Datum: the rear face of a servo motor, rearward positive. Angles are seen from the rear. The part carries an optical encoder there.

1. Motor: centring bore 40.02 mm, M3 threads on a 64 mm circle. Their angles are yours to set, but the encoder must fit one way only.
2. A coupling 17 mm across, 16.8 at its rear end, from -2.7 to 4.3 mm, must be held within 0.8 mm of the axis while the encoder is pushed on. The spindle's tongue meets the coupling's slot 2.7 mm before the encoder is home.
3. Two bearings, 16 mm outside and 5 mm wide, with a 1.5 mm wave washer between them, from 5.5 to 17 mm. They go in from the front and are glued; preload 12 N.
4. Glass disc, 40 mm across, from 22 to 23 mm, on the spindle, which is 10 mm across from 17 mm and has a 20 mm flange from 20 to 22 mm.
5. Circuit board, 57 mm across, front face at 25 mm: M2.5 screws on a 51 mm circle at 30, 150 and 270 degrees, 2.5 mm dowels at 55 and 235. Its sensor must lie within 0.05 mm of the tracks.
6. Lamp with a 3.8 mm flange, seated at 15.5 mm height, 16.5 mm from the axis at 0 degrees.
7. Cover: 76 mm free inside. About 100 °C. 6,000 a year.

Everything here hangs on one axis. The part is die cast in A380 with its posts and lamp holder; then spigot, face and bearing seat are turned in one chucking, so they share that axis.

The spigot is 39.98 mm, 0.04 mm under its bore. The bearing seat is 16.02 mm and ends in a lip of 14 mm bore, which holds the rear bearing against the preload. Nothing but its glue holds the front one. In front, the room for the coupling narrows as a funnel to 17.6 mm, which leaves the coupling's rear end about 0.5 mm a side once the encoder is home. Where the tongue meets the slot, 2.7 mm earlier, it leaves 0.7 mm; a room of 18 mm would leave 0.9 mm there, which is 0.1 mm too much.

The flange is 72 mm across and 3.5 mm thick. Its screw holes stand at 90, 210 and 340 degrees, so no other position fits.

Five posts rise past the disc with over 2 mm to spare and are milled to one height. Three are tapped; two are reamed for the dowels, which place the sensor better than screws could. The lamp stands in a slotted block, whose slot leads its wires out.

The model, in CadQuery:

```python
"""Encoder base.

z = 0 is the motor's rear face, and z runs rearward. SMALL_BEARING_Z, LAMP_Z, BOARD_Z and REAR_FACE
count from the motor's mounting face, 130 mm further forward.
"""

import math
import cadquery as cq

STOCK = 0.6                 # on cast faces that are machined
LEAD = 0.5                  # lead-in chamfer
SEAT_PLAY = 0.02            # bearing seats and small registers
CLEAR = {2.5: 2.7, 3: 3.4, 4: 4.5, 5: 5.5, 6: 6.6}
PITCH = {2.5: 0.45, 3: 0.5, 4: 0.7, 5: 0.8, 6: 1.0}
FLANGE_T = 13
FRAME_L = 112
REAR_T = 5
ENCODER_REGISTER = 40
BASE_D, BASE_T, BASE_SPIGOT, BASE_PCD = 72, 3.5, 2.5, 64
BASE_ANGLES = (90, 210, 340)        # uneven, so that the encoder fits one way only
SMALL_BEARING, SMALL_BEARING_Z, BASE_LIP, BASE_HUB_D = (8, 16, 5), 135.5, 2, 22      # 688
BEARING_SPACER = (8.05, 10, 1.5)
POST_PCD, POST_ANGLE, POST_D = 51, 30, 6
BOARD_PIN_ANGLE = 55
BOARD_PIN_IN = 4
BOARD_PIN_DRILL = 2.3
BOARD_PIN_TIGHT = 2.48
TRACK_R = 16.5
LAMP_Z = 145.5
LAMP_FLANGE = 3.8
COUPLING_ROOM = 17.6    # guides the coupling to within the lead-ins of the spindle's tongue and its slot
BOARD_Z = 155
FRAME_END = FLANGE_T + FRAME_L
REAR_FACE = FRAME_END + REAR_T
SPACER_Z = SMALL_BEARING_Z + SMALL_BEARING[2]
SMALL_BEARING_END = SPACER_Z + BEARING_SPACER[2] + SMALL_BEARING[2]


def tan(degrees):
    return math.tan(math.radians(degrees))


def polar(radius, degrees):
    return radius * math.cos(math.radians(degrees)), radius * math.sin(math.radians(degrees))


def circle_of(diameter, count, first=0):
    return [polar(diameter / 2, first + 360 * k / count) for k in range(count)]


BASE_HOLES = [polar(BASE_PCD / 2, angle) for angle in BASE_ANGLES]
POSTS = circle_of(POST_PCD, 3, POST_ANGLE)
BOARD_PINS = circle_of(POST_PCD, 2, BOARD_PIN_ANGLE)
SCREW_REACH = {"base": 4.5, "cover": 6, "board": 4.4}     # how far the screws enter their blind holes


def turned(*corners):
    """A turned shape, from the (radius, z) corners of its half section."""
    return cq.Workplane("XZ").polyline(corners).close().revolve(360, (0, 0, 0), (0, 1, 0))


def at_radius(*radii):
    """Picks the circular edges of these radii."""
    return lambda edge: any(abs(edge.radius() - r) < 1e-4 for r in radii)


def tap_depths(d, reach):
    """Thread and drill depth of a blind hole that a screw enters by reach."""
    return reach + 1.5 * PITCH[d], reach + 3 * PITCH[d] + 0.1


def tapped_hole(d, reach):
    """A blind tapped hole, from z = 0 downward."""
    thread, drill = tap_depths(d, reach)
    core = (d - PITCH[d]) / 2
    return turned((0, 0), (d / 2, 0), (d / 2, -thread), (core, -thread), (core, -drill), (0, -drill - core / tan(70)))


def reamed_hole(d, pilot, depth):
    """A blind hole, reamed to depth and drilled 1 deeper, from z = 0 downward."""
    return turned((0, 0), (d / 2, 0), (d / 2, -depth), (pilot / 2, -depth), (pilot / 2, -depth - 1), (0, -depth - 1 - pilot / 2 / tan(70)))


def cone(d, z0, z1, draft):
    """A cast pin or boss, d across at z0, that narrows toward z1."""
    return turned((0, z0), (d / 2, z0), (d / 2 - abs(z1 - z0) * tan(draft), z1), (0, z1))


BASE_SEAT, BASE_FLOOR = SMALL_BEARING_Z - REAR_FACE, SMALL_BEARING_END - REAR_FACE
BASE_TOP, POST_TOP, LAMP_SEAT = BASE_FLOOR + BASE_LIP, BOARD_Z - REAR_FACE, LAMP_Z - REAR_FACE
BASE_LIP_D = SMALL_BEARING[1] - 2


def base_core():
    """The core for the coupling's room, with its funnel, and for the bearing seat."""
    room, seat, lip = COUPLING_ROOM / 2, SMALL_BEARING[1] / 2 - 0.3, BASE_LIP_D / 2 - 0.4
    front = -BASE_SPIGOT - STOCK
    core = turned((0, front), (room + 1.6, front), (room + 1.4, -STOCK), (room + 0.35, 0.5), (room, BASE_SEAT - 0.5), (seat, BASE_SEAT - 0.5),
                  (seat - 0.6, BASE_FLOOR - STOCK), (lip, BASE_FLOOR - STOCK), (lip - 0.2, BASE_TOP), (0, BASE_TOP))
    return core.edges("%CIRCLE").filter(at_radius(room)).fillet(0.2)


def base_casting():
    spigot, front, hub, shoulder = ENCODER_REGISTER / 2 + STOCK, -BASE_SPIGOT - STOCK, BASE_HUB_D / 2, COUPLING_ROOM / 2 + 3.2
    casting = (
        turned((0, -STOCK), (spigot - 4, -STOCK), (spigot - 3.6, front), (spigot, front), (spigot + 0.2, -STOCK), (BASE_D / 2, -STOCK), (BASE_D / 2 - 0.2, BASE_T),
               (shoulder + 0.3, BASE_T), (shoulder, BASE_SEAT + 2), (hub + 0.4, BASE_SEAT + 3), (hub, BASE_TOP), (0, BASE_TOP))
        .edges("%CIRCLE").filter(at_radius(BASE_D / 2 - 0.2, hub)).fillet(0.8)
        .edges("%CIRCLE").filter(at_radius(shoulder + 0.3, shoulder, hub + 0.4)).fillet(1)
    )
    post = cone(POST_D + 0.9, BASE_T - 1, POST_TOP + STOCK, 1.1)
    for x, y in POSTS + BOARD_PINS:
        casting = casting.union(post.translate((x, y, 0)))
    # the lamp's fork: its leads and their wires lie in the slot
    fork = (
        cq.Workplane("XY", origin=(TRACK_R - 2, 0, BASE_T - 1))
        .placeSketch(cq.Sketch().rect(11, 9).vertices().fillet(1.5))
        .extrude(LAMP_SEAT - BASE_T + 3, taper=1.6)
    )
    slot = (
        cq.Workplane("XY", origin=(TRACK_R + 3, 0, LAMP_SEAT + 2))
        .slot2D(11, 2.8)
        .extrude(BASE_T - LAMP_SEAT - 2, taper=2.6)
    )
    casting = casting.union(fork).cut(slot)
    hole = cone(CLEAR[3] + 0.6, BASE_T, -STOCK, 4.5)
    for x, y in BASE_HOLES:
        casting = casting.cut(hole.translate((x, y, 0)))
    return casting.cut(base_core())


def base_spigot_corners():
    r = ENCODER_REGISTER / 2 - SEAT_PLAY / 2
    return [(r - LEAD, -BASE_SPIGOT), (r, LEAD - BASE_SPIGOT), (r, 0)]


def base_seat_corners():
    r = (SMALL_BEARING[1] + SEAT_PLAY) / 2
    return [(r + LEAD, BASE_SEAT - 0.5), (r, BASE_SEAT), (r, BASE_FLOOR), (BASE_LIP_D / 2, BASE_FLOOR), (BASE_LIP_D / 2, BASE_TOP)]


base = (
    base_casting()
    .cut(turned((0, -BASE_SPIGOT), *base_spigot_corners(), (BASE_D, 0), (BASE_D, -10), (0, -10)))
    .cut(turned((0, BASE_SEAT - 0.5), *base_seat_corners(), (0, BASE_TOP)))
    .cut(cq.Workplane("XY", origin=(0, 0, POST_TOP)).circle(BASE_D).extrude(5))
)
board_screw = tapped_hole(2.5, SCREW_REACH["board"])
for x, y in POSTS:
    base = base.cut(board_screw.translate((x, y, POST_TOP)))
board_pin = reamed_hole(BOARD_PIN_TIGHT, BOARD_PIN_DRILL, BOARD_PIN_IN)
for x, y in BOARD_PINS:
    base = base.cut(board_pin.translate((x, y, POST_TOP)))
base = base.cut(cq.Workplane("XY", origin=(TRACK_R, 0, LAMP_SEAT)).circle((LAMP_FLANGE + 0.1) / 2).extrude(5))

result = base
```
